Behind this white cover on a robot's forearm lie the wrist motor's cables, so it comes off whenever that motor is serviced. From the wrist axis (backward, upward), the flat flank has an edge of tangent arcs: radius 42 at (0, 0), radius 31 at (185, −9) and (185, 10), and a hollow of 202 at (72, −237). The moving cable coil round the wrist axis reaches 13 mm off the flank, and a connector bracket between 89 and 114 mm back reaches 17 mm; drinks splash on it, and the yearly need is 300. Low at the rear, at (185, −34), the forearm has a 4.2 mm socket for a 4 mm ball, and a set screw in its rim that wedges behind the ball.

The contents are low in front and high behind, and the shape follows them. The skin is 18 mm high round the wrist and steps up to 22 mm across a curved crease. With a 2.5 mm wall that leaves 2.5 mm over both the coil and the bracket.

It is injection moulded in white PC-ABS, so skin, pockets and bosses come in one shot.

For quick removal two M3 screws hold the front, one in a square pocket and one in a notch at the rim, both sunk below the skin. The rear needs only one ball stud, in a brass insert 6 mm inside the edge; the forearm's set screw holds its ball, and is slackened before the cover is lifted.

The rim stands 1 mm off the flank on a squeezed foam gasket. Under each screw a 6 mm foot reaches down to the metal, so tightening clamps plastic on metal and cannot crush the foam. The notch's foot leaves only 0.3 mm of the 2.5 mm rim outside it, so tape along the rim would be broken there, and drinks would seep in past its ends. The gasket is therefore die-cut from self-adhesive foam sheet as one closed ring, which passes the foot on the inside. There it lies on the end of the notch's boss, which stands out 2 mm round the foot, and that screw stays outside the seal.

The model, in build123d:

```python
"""Forearm cover left.

x runs backward and z upward from the wrist axis. y = 0 is the forearm's middle, 40 inside the flank:
the cover is built on a flank at y = 40, then mirrored to the left one at y = -40.
"""

import functools
import math
from typing import NamedTuple
from build123d import *

DRAFT = math.tan(math.radians(1.3))
COVER_WALL = 2.5
FIT = 0.02  # interference of a press fit, and play of a slip fit
PEG_INSET = 6
PEG_COLLAR = 2
PEG_BOSS = 8
INSERT_D = 4
INSERT_LENGTH = 4
GASKET_T = 1
CLEARANCE = {2.5: 2.9, 3: 3.4, 4: 4.5, 5: 5.5, 6: 6.6, 8: 8.4}
Y = Vector(0, 1, 0)
FOREARM_HALF = 40
FOREARM_SIDE = [(0, 0, 42), (72, -237, -202), (185, -9, 31), (185, 10, 31)]
FOREARM_COVER_FLAT = [(1, 0, 30), (72, -237, -213), (178, -4, 19), (178, 7, 19)]
FOREARM_COVER_LOW, FOREARM_COVER_HEIGHT = 18, 22
BULGE_CENTRE, BULGE_FOOT, BULGE_TOP = (175, -150), 208, 198  # the crease that runs across the cover
FOREARM_COVER_SCREWS, FOREARM_PEGS = [(54, 2), (-29.5, -25)], [(185, -40)]
COVER_POCKET, COVER_POCKET_R, COVER_NOTCH_D, COVER_FOOT_D = 17, 5.5, 6.5, 6
CROWN = [(0, 0, 3), (0.18, 0.03, 10), (0.36, 0.12, 22), (0.53, 0.27, 32), (0.69, 0.47, 40), (0.83, 0.68, 46), (0.94, 0.88, 56), (1, 1.05, 72)]


def polar(radius, degrees):
    return radius * math.cos(math.radians(degrees)), radius * math.sin(math.radians(degrees))


def rod(d, start, way, length):
    return Solid.make_cylinder(d / 2, length, Plane(start, z_dir=way))


def cone(d0, d1, start, way, length):
    return Solid.make_cone(d0 / 2, d1 / 2, length, Plane(start, z_dir=way))


def across(d, y0, y1, x=0, z=0):
    return rod(d, (x, min(y0, y1), z), Y, abs(y1 - y0))


def block(x0, x1, y0, y1, z0, z1):
    return Solid.make_box(abs(x1 - x0), abs(y1 - y0), abs(z1 - z0), Plane((min(x0, x1), min(y0, y1), min(z0, z1))))


def outline(circles, y=0, inset=0):
    """Arcs and their tangents round the circles (x, z, radius), at y."""
    rounds = [(x, z, r - inset) for x, z, r in circles]
    pairs = list(zip(rounds, rounds[1:] + rounds[:1]))
    normals = [math.atan2(z1 - z0, x1 - x0) - math.acos((r0 - r1) / math.hypot(x1 - x0, z1 - z0)) for (x0, z0, r0), (x1, z1, r1) in pairs]
    edges = []
    for ((x, z, r), (x1, z1, r1)), a, b in zip(pairs, normals[-1:] + normals, normals):
        sweep = (b - a) % math.tau if r > 0 else -((a - b) % math.tau)
        arc = [Vector(x + r * math.cos(t), y, z + r * math.sin(t)) for t in (a, a + sweep / 2, b)]
        edges += [Edge.make_three_point_arc(*arc), Edge.make_line(arc[2], (x1 + r1 * math.cos(b), y, z1 + r1 * math.sin(b)))]
    return Wire(edges)


def square(x, z, wide, high, r):
    return [(x + u * (wide / 2 - r), z + v * (high / 2 - r), r) for u, v in ((-1, -1), (1, -1), (1, 1), (-1, 1))]


def blend(a, b, share):
    return [tuple(u + (v - u) * share for u, v in zip(p, q)) for p, q in zip(a, b)]


def drafted(circles, y0, y1, inset=0):
    """The outline at y1, growing by the draft toward y0."""
    return Solid.make_loft([outline(circles, y0, inset - DRAFT * abs(y1 - y0)), outline(circles, y1, inset)], ruled=True)


def crown(seam, flat, y, height, wall=0):
    """A side cover's skin. With a wall: the room inside it, which runs 1 past the seam."""
    wires = []
    for rise, share, tilt in CROWN:
        inset, sink = polar(wall, tilt)
        level = y + height * rise - (wall if rise == 1 else sink if rise else bool(wall))
        wires.append(outline(blend(seam, flat, share), level, inset + height * rise * DRAFT))
    return Solid.make_loft(wires)


def on_rim(circles, spot):
    """The point of an outline that is nearest to a spot, and the way inward from there."""
    wire = outline(circles)
    point = min((wire.position_at(k / 600) for k in range(600)), key=lambda p: (p - Vector(spot[0], 0, spot[1])).length)
    return point, wire.tangent_at(point).cross(Y)


def cut(*shapes):
    add(list(shapes), mode=Mode.SUBTRACT)


class Cover(NamedTuple):
    """What a cover is made from."""

    skin: Solid
    room: Solid
    inside: list  # bosses
    outside: list  # screw pockets and holes


def peg_spots(circles, spots, seam):
    return [point + way * PEG_INSET + Y * seam for point, way in (on_rim(circles, spot) for spot in spots)]


def peg_bosses(spots, up, middle, room):
    """Bosses for the pegs' brass inserts. They end in the middle of the wall, and their holes run up to it."""
    bosses = []
    for face in (spot + up * PEG_COLLAR for spot in spots):
        pin = cone(INSERT_D + 2 * FIT, INSERT_D - 0.6, face, up, 30)
        hole = pin & room.fuse(rod(PEG_BOSS, face, up, INSERT_LENGTH + 0.5))
        bosses.append((cone(PEG_BOSS, PEG_BOSS + 1, face, up, 30) & middle).cut(hole))
    return bosses


@functools.cache
def forearm_cover():
    def stepped(wall):
        low, (x, z) = FOREARM_HALF + FOREARM_COVER_LOW - wall, BULGE_CENTRE
        rise = FOREARM_COVER_HEIGHT - FOREARM_COVER_LOW + 1
        waste = block(-60, 240, low, low + rise, -60, 60).cut(cone(2 * BULGE_FOOT, 2 * BULGE_TOP, (x, low, z), Y, rise))
        return crown(FOREARM_SIDE, FOREARM_COVER_FLAT, seam, FOREARM_COVER_HEIGHT - GASKET_T, wall).cut(waste)

    seam = FOREARM_HALF + GASKET_T
    skin, middle, room = stepped(0), stepped(COVER_WALL / 2), stepped(COVER_WALL)
    (x0, z0), (x1, z1) = FOREARM_COVER_SCREWS
    floor, top = seam + COVER_WALL, FOREARM_HALF + FOREARM_COVER_HEIGHT + 1
    pockets = square(x0, z0, COVER_POCKET - 1, COVER_POCKET - 1, COVER_POCKET_R), [(x1, z1, COVER_NOTCH_D / 2), (1.3 * x1, 1.3 * z1, COVER_NOTCH_D / 2)]
    # The notch's boss also carries the gasket, which passes that foot on the inside.
    bosses = [drafted(pocket, top, seam, -1.8) & middle for pocket in pockets] + [across(COVER_FOOT_D, FOREARM_HALF, seam, x, z) for x, z in FOREARM_COVER_SCREWS]
    holes = [across(CLEARANCE[3], FOREARM_HALF, floor + 1, x, z) for x, z in FOREARM_COVER_SCREWS]
    return Cover(skin, room, bosses + peg_bosses(peg_spots(FOREARM_SIDE, FOREARM_PEGS, FOREARM_HALF), Y, middle, room), [drafted(pocket, top, floor) for pocket in pockets] + holes)


@functools.cache
def moulding(shapes, left=False):
    if left:
        with BuildPart() as cover:
            add(moulding(shapes).mirror(Plane.XZ))
        return cover.part
    skin, room, inside, outside = shapes()
    with BuildPart() as cover:
        add(skin)
        cut(room)
        add(inside)
        if outside:
            cut(*outside)
    return cover.part


result = moulding(forearm_cover, left=True)
```
